- Holds a bag's exhaust filter above a bioreactor at a height the user sets.
- Datum: underside of the top frame.
- Guide: a 12.2 mm bore from 8 mm below the datum to 38 mm above it. Two thumb screws bear on the part, 4 mm below and 30 mm above the datum.
- Filter clip: spring steel, 15 mm high and 0.8 mm thick, with a flat back and one M4 x 8 screw in its middle. It must not turn.
- The filter's height must adjust by at least 140 mm with both screws still bearing.
- Vessel doors swing below; their tops are 100 mm under the datum. The part must be able to clear them.
- Load: 5 N at 60 mm from its axis.
- Damp air, alcohol wipes.
- 150 a year.

A plain 12 mm stainless rod slides in the 12.2 mm guide, and any thumb screw can bear on it at any height and angle. It is cut from bar and turned to length, with 0.5 mm chamfers so that it enters the guide easily.

At 220 mm long it goes from the clip resting on the frame, tip about 54 mm above the datum, to the lower end just leaving the guide, tip at 212 mm. That is 158 mm of travel with both screws bearing. With the tip above 120 mm the lower end clears the doors; lower than that, it stands in their way.

At the top, a flat 5 mm from the axis and 16 mm long seats the clip's back and keeps it from turning. The M4 thread goes right through, 8 mm below the tip, so there is no blind hole to clean.

The part in FreeCAD (millimetres):

```python
"""Mast, upright; z = 0 is its lower end, not the underside of the top frame."""

import FreeCAD as App
import Part
from FreeCAD import Vector

ROD_D = 12
ROD_CHAMFER = 0.5
MAST_L = 220
CLIP_H = 15
MAST_FLAT = 5

mast = Part.makeCylinder(ROD_D / 2, MAST_L)
mast = mast.makeChamfer(ROD_CHAMFER, [e for e in mast.Edges if isinstance(e.Curve, Part.Circle)])

seat = Part.makeBox(2 * ROD_D, ROD_D - MAST_FLAT, CLIP_H + 1,
                    Vector(-ROD_D, -ROD_D, MAST_L - CLIP_H - 1))  # seat of the filter clip
mast = mast.cut(seat)

bore = Part.makeCylinder(4 / 2, ROD_D, Vector(0, -MAST_FLAT, MAST_L - CLIP_H / 2 - 0.5),
                         Vector(0, 1, 0))  # M4
mast = mast.cut(bore)

result = mast.removeSplitter()
Part.show(result)
```
